This is the plunger of a sauce pump: it carries the palm's 100 N to the sauce, leads the sauce up at 2 bar, and holds the outlet valve. From the return spring's upper end (18.5 mm outside, 15 to 36 N), a seal ring of 17.2 mm bore and 8.8 mm height is centred at 6.3 mm; a guide of 20.3 mm bore spans 12.5 to 25.5 mm at rest and stops the upstroke; the head seats at 114.4 mm, with a socket of 18.4 mm, 23 mm deep, that tapers to 18 mm and closes to a seat of 17.55 mm over its last 0.5 mm, grooved 0.22 mm deep at 1.5, 4.5 and 7.5 mm; and a stop at 136 mm must give a 10 mm ball 4 mm of lift. The bore round the seal narrows from 23.9 to 22.4 mm over 86.5 mm of travel, and to 21.8 mm 36 mm lower; the head must never come off, and 50,000 are made a year.

Piston, riser and valve seat are one polypropylene moulding, so no joint between them can leak. Cores from both ends meet at the seat.

The tube is 20 mm outside, with a riser of 15.4 mm that narrows upwards for draft. The piston's two lands are 22 mm across and hold the seal in a groove 18 mm across and 8.5 mm wide, which nips it by 0.3 mm.

A skirt reaches 30 mm below the piston. It puts the lower bearing 55 mm from the guide's top, so at a friction of 0.3 the plunger jams only if pressed 92 mm off the axis. It also keeps the spring off the bore.

At the top, the ball rests on a 7 mm hole between three guide ribs. The tenon ends in a lip 0.7 mm thick that seals in the socket, and three beads with steep backs lock into the head's grooves for good.

The model, in CadQuery:

```python
"""Stem. Skirt, piston, riser and outlet seat in one."""

from math import radians, tan
import cadquery as cq


def slope(length, angle):
    return length * tan(radians(angle))


DRAFT = 1
CORE_DRAFT = 0.6
LEAST_DRAFT = 0.5
ENTRY = 1  # length of a lead-in
PLUG_PLAY = 0.2
TIP_L = 5
TIP_WALL = 0.7
FLANGE_Z = 172
LID_H = 15.4
LIP_GAP = 0.6
HUB_H = 3.5
COLLAR_H = 14.5
GUIDE_H = 13
CREST = 0.7
CREST_DRAFT = 3
LOCK_PITCH = 2.4
BEADS, BEAD_PITCH, BEAD_H, BEAD_BACK, BEAD_LEAD, BEAD_GRIP = 3, 3, 0.22, 0.45, 1.6, 0.1  # the head is pressed on over these
STEM_D, STEM_FREE = 20, 80.5
STEM_BORE, TENON_D, TENON_L, TENON_BORE, OUTLET_SEAT_Z = 15.4, 18.4, 23, 14, 9
PISTON_D, LAND, GROOVE_D, GROOVE_W = 22, 2, 18, 8.5
CUP_D, CUP_BORE, CUP_L = 21.4, 19, 30  # the piston's skirt round the spring: it bears 55 below the top of the guide
BALL_D = 10
SEAT_D = 7
SEAT_ANGLE = 82
SEAT_LAND = 1
GUIDES = 3
GUIDE_W = 1.2
OUTLET_PLAY = 0.2
STROKE = 86.5  # 36 ml a press
LID_Z = FLANGE_Z + LIP_GAP + LID_H
COLLAR_Z = LID_Z + HUB_H
COLLAR_TOP = COLLAR_Z + COLLAR_H
WELL_H = STROKE + LOCK_PITCH - STEM_FREE
PISTON_H = GROOVE_W + 2 * LAND
STEM_Z = COLLAR_TOP - WELL_H - GUIDE_H - PISTON_H
NECK_Z = COLLAR_TOP + STEM_FREE
SEAT_RISE = 90 - SEAT_ANGLE / 2


def plug_side(diameter, length, z=0):
    """Outline of a plug for a socket of that diameter, from its shoulder at z to the rim of its lip."""
    radius = (diameter - PLUG_PLAY) / 2
    return (radius, z), (radius - slope(length, LEAST_DRAFT), z + length)


def turned(*points):
    """The solid that an outline of (radius, height) sweeps about Z."""
    return cq.Workplane("XZ").polyline(points).close().revolve(360, (0, 0, 0), (0, 1, 0))


def beads(z, grip=0, play=0):
    """The tenon's beads above its shoulder at z, or the socket's grooves for them: a long lead-in and a steep back."""
    rings = []
    for i in range(BEADS):
        depth = (i + 0.5) * BEAD_PITCH
        wall, back, front = (TENON_D + grip) / 2 - slope(depth, LEAST_DRAFT), z + depth - play, z + depth + CREST
        rings.append(turned((wall - BEAD_H, back - BEAD_BACK), (wall + BEAD_H, back),
                            (wall + BEAD_H - slope(CREST, CREST_DRAFT), front), (wall - BEAD_H, front + BEAD_LEAD)))
    return rings


def stem_bore():
    """The spring's room in the skirt, and the riser up to the underside of the outlet seat."""
    seat, rim = NECK_Z - STEM_Z + OUTLET_SEAT_Z, SEAT_D / 2 + SEAT_LAND
    mouth = CUP_BORE / 2 + slope(CUP_L, LEAST_DRAFT)
    return turned((0, -CUP_L), (mouth + ENTRY / 3, -CUP_L), (mouth, ENTRY - CUP_L), (CUP_BORE / 2, 0), (STEM_BORE / 2, 0),
                  (STEM_BORE / 2 - slope(seat, LEAST_DRAFT), seat), (rim + SEAT_LAND, seat), (rim, seat - SEAT_LAND),
                  (0, seat - SEAT_LAND))


def stem_valve():
    """The outlet seat, the room for its ball between the guides, and the inside of the tenon's lip."""
    seat = NECK_Z - STEM_Z + OUTLET_SEAT_Z
    tip, top = plug_side(TENON_D, TENON_L, NECK_Z - STEM_Z)[-1]
    cone, step = seat + slope((TENON_BORE - SEAT_D) / 2, SEAT_RISE), top - TIP_L
    room = turned((0, seat - SEAT_LAND), (SEAT_D / 2, seat - SEAT_LAND), (SEAT_D / 2, seat), (TENON_BORE / 2, cone),
                  (TENON_BORE / 2 + slope(step - cone, DRAFT), step), (0, step))
    guides = (
        cq.Workplane("XY", origin=(0, 0, seat))
        .polarArray(BALL_D / 2 + OUTLET_PLAY, 0, 360, GUIDES)
        .rect(BALL_D / 2, GUIDE_W, centered=(False, True))
        .extrude(step - seat + ENTRY, taper=CORE_DRAFT)
    )
    lip = turned((0, step), (tip - TIP_WALL - slope(TIP_L, DRAFT), step), (tip - TIP_WALL, top), (0, top))
    return room.cut(guides).union(lip)


shoulder, groove = NECK_Z - STEM_Z, LAND + GROOVE_W
piston, tube = PISTON_D / 2, STEM_D / 2
stem = turned((0, -CUP_L), (CUP_D / 2 - ENTRY / 5, -CUP_L), (CUP_D / 2, ENTRY - CUP_L),
              (piston, LAND), (GROOVE_D / 2, LAND), (GROOVE_D / 2, groove), (piston, groove),
              (piston, PISTON_H - ENTRY), (piston - ENTRY / 3, PISTON_H), (tube, PISTON_H), (tube, shoulder),
              *plug_side(TENON_D, TENON_L, shoulder), (0, shoulder + TENON_L))
for bead in beads(shoulder, grip=BEAD_GRIP):
    stem = stem.union(bead)

result = stem.cut(stem_bore()).cut(stem_valve())
```
